- Closes the gear room of a winch servo and mounts it in a boat. Heights from the servo's base, x from its middle.
- Boat plate: touches at 27.7; four 4.4 holes on 50.3 x 10.
- Middle case: outline 40.6 x 20.2 at 27.7, with a centring lip 0.7 high, 0.7 in.
- Output at x -10.1: bearing 10 x 2.5, underside at 36.8, up to 78 N; 6 mm shaft; drum from 40.8 up. Its 17.2 wheel ends at 32.7, with a solid rim 11.2 to 14.6 across. The shaft may be pulled outward.
- Pins, 1.5 across, tops at 38: x 1 (60 N, gear hub ends at 35.6) and x 10.45 (hub ends at 36.7).
- A 15.6 wheel turns at x 1, from 33.4 to 36.5; its top is hollowed to 35.6 or lower, 10.6 across.
- Four 2 mm tapping screws from below at ±17.8, ±7.6, tips at 33.7.
- Cord pull: 38 N at height 43.9.
- 50,000 yearly; up to 40 °C.

One ABS moulding carries flanges, bearing and pin sockets, so their positions come from one tool. Its main shoulder is at 36.8 mm. A crown over the output and the high wheel rises to 38.9.

The bearing is pressed into a 9.91 mm seat. It has no ledge beneath, because it goes in from below, so it hangs by grip alone; warmth is its weak point. An outward pull on the shaft goes instead to a curved wall 0.2 mm above the wheel's rim. That wall is cut open where the 15.6 mm wheel passes.

The loaded pin bears on about 1.9 mm of socket: 60 / (1.5 x 1.9) = 21 MPa, acceptable at stall only. Flanges 2.7 mm thick see about 6 MPa when the cord pulls crosswise. The screws form about 4.3 mm of full thread in 1.6 mm pilot holes. The cover's highest point is the bearing boss at 40.3 mm, 0.5 mm under the drum, so a drum of any width turns clear. Hollow posts round the shaft, up to 42 mm and with 13.1 mm free between them, would reach 1.2 mm past the drum's underside and strike any wider one. No need calls for them, so the cover has none.

The model, in CadQuery:

```python
"""Top cover."""

from math import radians, sqrt, tan
import cadquery as cq

LENGTH = 41
WIDTH = 20.6
CORNER_R = 1.5
WALL = 1.3
DRAFT = 0.5
LOW_SEAM, TOP_SEAM = 6, 27.7
LIP_IN = 0.7
PILOT_H, PILOT_PLAY = 0.7, 0.04  # the upper lip is the pilot that sets the top cover's seats over those of the middle case
INSIDE_R, ROOT_R, LEAD_IN = 0.5, 0.3, 0.3  # corners of rooms, roots of walls and bosses, mouths of seats
SCREW_X = 17.8
SCREW_Y = 7.6
SCREW_PITCH = 0.6
SCREW_HOLE_D, PILOT_D = 2.2, 1.6
SCREW_BOSS_R = 2
SHOULDER, SHOULDER_R = 36.8, 0.4
CROWN, CROWN_R, CROWN_EDGE_R = 38.9, 9.9, 0.3
SLOPE_FOOT_X, SLOPE_TOP_X = 16.5, 14.6
CROWN_W, CROWN_ROOM_W, CROWN_ROOM_X, GEAR_ROOM_WALL = 18, 16.2, 14.2, 1.2
BOSS_D, BOSS_RIM, BOSS_FLAT_D, BOSS_TOP = 13.6, 40, 10.6, 40.3  # nothing stands higher, as the drum turns from 40.8 up
FLANGE_SPAN, FLANGE_T, FLANGE_TIP_T, FLANGE_R, FLANGE_BLEND_R = 59, 2.7, 2.5, 2, 0.4
MOUNT_X, MOUNT_Y, MOUNT_D, MOUNT_SLOT = 50.3, 10, 4.4, 2.6  # four-hole mounting pattern of standard-size servos
RIB_T = 0.9
DECK = 23.4
PAD_H = 0.6
STAGES = [(10, 50, 0.3, 0.2, 1.2, 0.85, 1.2), (10, 44, 0.35, 0.25, 1.25, 0.85, 1.7), (9, 33, 0.45, 0.25, 1.2, 0.85, 3.1), (10, 27, 0.6, 0.2, 1.15, 0.8, 5)]
FACES = [face for *_, face in STAGES]
CENTRES = [module * (pinion + wheel) / 2 for pinion, wheel, module, *_ in STAGES]
OUTPUT_X = -10.1
MIDDLE_X = OUTPUT_X + CENTRES[3]
SECOND_X = MIDDLE_X + CENTRES[1]
PIN_TOP = 38
PIN_SOCKET_D = 1.54
PIN_END_PLAY = 0.2
PIN_BOSS_D = 4
END_PLAY = 0.1
WHEEL_GAP, OUTPUT_GAP = 0.5, 0.7  # between wheels that pass over each other; 0.2 and 0.3 are left when all end play is used
FIRST_RECESS = (3.8, 0.3)
SECOND_HUB_H = 0.2
THIRD_HUB_SINK = 0.9
FIRST_Z = DECK + PAD_H + END_PLAY - FIRST_RECESS[1]
SECOND_Z = FIRST_Z + FACES[0] + WHEEL_GAP
THIRD_Z = SECOND_Z + FACES[1] + WHEEL_GAP
THIRD_WHEEL_Z = THIRD_Z + FACES[3] + OUTPUT_GAP
THIRD_H = THIRD_WHEEL_Z + FACES[2] - THIRD_Z
SECOND_H = THIRD_WHEEL_Z + FACES[2] + SECOND_HUB_H - SECOND_Z
UPPER_BEARING, UPPER_BEARING_Z = (6, 10, 2.5), 36.8  # MR106
UPPER_RING_GRIP = 0.09  # the upper bearing has no shoulder under it, and hangs in the cover by this grip alone
RING_T = 0.55
OUTPUT_PLAY = 0.2
KEEPER_D, KEEPER_BORE_D = 13.4, 11.4  # a curved wall of the cover stands over the wheel's rim, and takes a pull on the shaft
OUTPUT_WHEEL_TOP = THIRD_Z + FACES[3]
SHAFT_HOLE_D, SEAT_RELIEF = 6.8, 0.1
SCREWS = [(sx * SCREW_X, sy * SCREW_Y) for sx in (-1, 1) for sy in (-1, 1)]


def level(z):
    return cq.Workplane("XY", origin=(0, 0, z))


def lean(height, angle=DRAFT):
    """How far a drafted wall moves in over this height."""
    return height * tan(radians(angle))


def rounded(length, width, radius):
    return cq.Sketch().rect(length, width).vertices().fillet(radius)


def outline(z, inset=0):
    """The plan of the case, drawn in from its size at the lower seam."""
    return level(z).placeSketch(rounded(LENGTH - 2 * inset, WIDTH - 2 * inset, CORNER_R - inset))


def room(inset, boss_r=SCREW_BOSS_R, inside_r=INSIDE_R):
    """The plan of the inside, between the walls and the screw bosses."""
    x, y = LENGTH / 2 - inset, WIDTH / 2 - inset
    bx, by = SCREW_X - boss_r, SCREW_Y - boss_r
    points = [
        (x, -by), (x, by), (bx, by), (bx, y), (-bx, y), (-bx, by),
        (-x, by), (-x, -by), (-bx, -by), (-bx, -y), (bx, -y), (bx, -by), (x, -by),
    ]
    at_bosses = cq.selectors.BoxSelector((-SCREW_X, -SCREW_Y, -1), (SCREW_X, SCREW_Y, 1))
    return (
        cq.Sketch()
        .polygon(points)
        .vertices(cq.selectors.InverseSelector(at_bosses))
        .fillet(inside_r)
        .reset()
        .vertices(at_bosses)
        .fillet(boss_r)
        .reset()
    )


def keyhole(z, radius, width, end_x):
    """The plan of the crown: round about the output shaft, straight toward +X."""
    neck_x = OUTPUT_X + sqrt(radius**2 - (width / 2) ** 2)
    return (
        level(z)
        .moveTo(neck_x, -width / 2)
        .lineTo(end_x, -width / 2)
        .lineTo(end_x, width / 2)
        .lineTo(neck_x, width / 2)
        .threePointArc((OUTPUT_X - radius, 0), (neck_x, -width / 2))
        .close()
    )


def disc(z, diameter, x=OUTPUT_X):
    return level(z).moveTo(x, 0).circle(diameter / 2)


def from_below(x, z):
    """A workplane that looks down, for holes drilled upward."""
    return cq.Workplane(cq.Plane(origin=(x, 0, z), xDir=(1, 0, 0), normal=(0, 0, -1)))


def pocket(inset, bottom, top):
    """What a core takes out from below: a plan with drafted sides and a rounded end."""
    height = top - bottom
    shift = lean(height)
    end = room(inset + shift, SCREW_BOSS_R + shift, INSIDE_R - shift)
    return (
        level(bottom)
        .placeSketch(room(inset), end.moved(cq.Location((0, 0, height))))
        .loft(ruled=True)
        .faces(">Z")
        .edges()
        .fillet(ROOT_R)
    )


inset = lean(TOP_SEAM - LOW_SEAM)
ceiling, crown_ceiling = SHOULDER - WALL, CROWN - WALL
_, outside, width = UPPER_BEARING
seat_mouth, seat_floor = UPPER_BEARING_Z, UPPER_BEARING_Z + width
boss_faces = [(MIDDLE_X, THIRD_Z + THIRD_H - THIRD_HUB_SINK + END_PLAY), (SECOND_X, SECOND_Z + SECOND_H + END_PLAY)]

# Flanges, thinning toward their tips, with four slotted holes
top = TOP_SEAM + FLANGE_T
tip = (
    cq.Workplane("XZ")
    .polyline([(LENGTH / 2, top), (FLANGE_SPAN / 2, TOP_SEAM + FLANGE_TIP_T), (FLANGE_SPAN / 2, top)])
    .close()
    .extrude(WIDTH, both=True)
)
holes = level(TOP_SEAM).rarray(MOUNT_X, MOUNT_Y, 2, 2).circle(MOUNT_D / 2).extrude(FLANGE_T, taper=-1)
slots = (
    level(TOP_SEAM)
    .rarray(FLANGE_SPAN, MOUNT_Y, 2, 2)
    .rect(FLANGE_SPAN - MOUNT_X, MOUNT_SLOT)
    .extrude(FLANGE_T, taper=-1)
)
cover = (
    level(TOP_SEAM)
    .placeSketch(rounded(FLANGE_SPAN, WIDTH - 2 * inset, FLANGE_R))
    .extrude(FLANGE_T, taper=DRAFT)
    .cut(tip)
    .cut(tip.mirror("YZ"))
    .cut(holes)
    .cut(slots)
)

# Body and crown
cover = (
    cover.union(outline(TOP_SEAM, inset).extrude(SHOULDER - TOP_SEAM, taper=DRAFT))
    .faces(">Z")
    .edges()
    .fillet(SHOULDER_R)
)
root = LENGTH / 2 - lean(top - LOW_SEAM)
blend = (
    cq.Workplane("XZ")
    .moveTo(root, top)
    .rect(2 * FLANGE_BLEND_R, 2 * FLANGE_BLEND_R)
    .extrude(WIDTH / 2 - CORNER_R, both=True)
    .cut(
        cq.Workplane("XZ")
        .moveTo(root + FLANGE_BLEND_R, top + FLANGE_BLEND_R)
        .circle(FLANGE_BLEND_R + lean(FLANGE_BLEND_R, 3))
        .extrude(WIDTH, both=True)
    )
)
cover = cover.union(blend).union(blend.mirror("YZ"))
slope = (
    cq.Workplane("XZ")
    .polyline([(SLOPE_FOOT_X, SHOULDER), (SLOPE_FOOT_X, CROWN), (SLOPE_TOP_X, CROWN)])
    .close()
    .extrude(WIDTH, both=True)
)
cover = (
    cover.union(
        keyhole(SHOULDER - SHOULDER_R, CROWN_R, CROWN_W, SLOPE_FOOT_X).extrude(CROWN - SHOULDER + SHOULDER_R, taper=1)
    )
    .cut(slope)
    .faces(">Z")
    .edges("not >X")
    .fillet(CROWN_EDGE_R)
)

# Bearing boss
boss = (
    cq.Workplane("XZ", origin=(OUTPUT_X, 0, 0))
    .polyline([
        (0, CROWN),
        (BOSS_D / 2, CROWN),
        (BOSS_D / 2 - lean(BOSS_RIM - CROWN, 1), BOSS_RIM),
        (BOSS_FLAT_D / 2, BOSS_TOP),
        (0, BOSS_TOP),
    ])
    .close()
    .revolve(360, (0, 0), (0, 1))
)
cover = cover.union(boss)

# The gear room and the rebate
crown_room = (
    keyhole(ceiling, CROWN_R - WALL, CROWN_ROOM_W, CROWN_ROOM_X)
    .extrude(crown_ceiling - ceiling, taper=1)
    .faces(">Z")
    .edges()
    .fillet(ROOT_R)
)
cover = (
    cover.cut(pocket(inset + GEAR_ROOM_WALL, TOP_SEAM, ceiling))
    .cut(crown_room)
    .cut(outline(TOP_SEAM, inset + LIP_IN - PILOT_PLAY).extrude(PILOT_H, taper=DRAFT))
)

# Keeper of the output wheel, open toward the wheel at x 1; bearing seat and pin bosses, tied by a rib
keeper_foot = OUTPUT_WHEEL_TOP + OUTPUT_PLAY
cover = (
    cover.union(disc(keeper_foot, KEEPER_D).extrude(crown_ceiling - keeper_foot, taper=-DRAFT))
    .edges(cq.selectors.NearestToPointSelector((OUTPUT_X, 0, crown_ceiling)))
    .fillet(ROOT_R)
    .cut(disc(keeper_foot, KEEPER_BORE_D).extrude(seat_mouth - keeper_foot, taper=DRAFT))
    .cut(disc(keeper_foot, CROWN_ROOM_W, MIDDLE_X).extrude(seat_mouth - keeper_foot, taper=DRAFT))
)
for x, face in boss_faces:
    cover = (
        cover.union(disc(face, PIN_BOSS_D, x).extrude(crown_ceiling - face))
        .edges(cq.selectors.NearestToPointSelector((x, 0, crown_ceiling)))
        .fillet(ROOT_R)
    )
rib = (
    level(UPPER_BEARING_Z)
    .moveTo((OUTPUT_X + SECOND_X) / 2, 0)
    .rect(SECOND_X - OUTPUT_X, RIB_T)
    .extrude(crown_ceiling - UPPER_BEARING_Z)
)
cover = (
    cover.union(rib)
    .copyWorkplane(from_below(OUTPUT_X, seat_mouth))
    .cskHole(outside - UPPER_RING_GRIP, outside + 2 * lean(LEAD_IN, 30), 60, depth=seat_floor - seat_mouth)
    .cut(disc(seat_floor, outside - 2 * RING_T).extrude(SEAT_RELIEF))
    .cut(disc(seat_floor, SHAFT_HOLE_D).extrude(BOSS_TOP - seat_floor))
)
for x, face in boss_faces:
    cover = cover.copyWorkplane(from_below(x, face)).cskHole(
        PIN_SOCKET_D, PIN_SOCKET_D + 2 * LEAD_IN, 90, depth=PIN_TOP + PIN_END_PLAY - face
    )

# Pilot holes of the case screws, cored down to the wall
depth = ceiling - TOP_SEAM - PILOT_H
for x, y in SCREWS:
    mouth = cq.Vector(x, y, TOP_SEAM + PILOT_H)
    cover = cover.cut(
        cq.Workplane(obj=cq.Solid.makeCone(PILOT_D / 2 + lean(depth) / 2, PILOT_D / 2 - lean(depth) / 2, depth, mouth))
    ).cut(cq.Workplane(obj=cq.Solid.makeCone(SCREW_HOLE_D / 2, PILOT_D / 2, SCREW_PITCH, mouth)))

result = cover
```
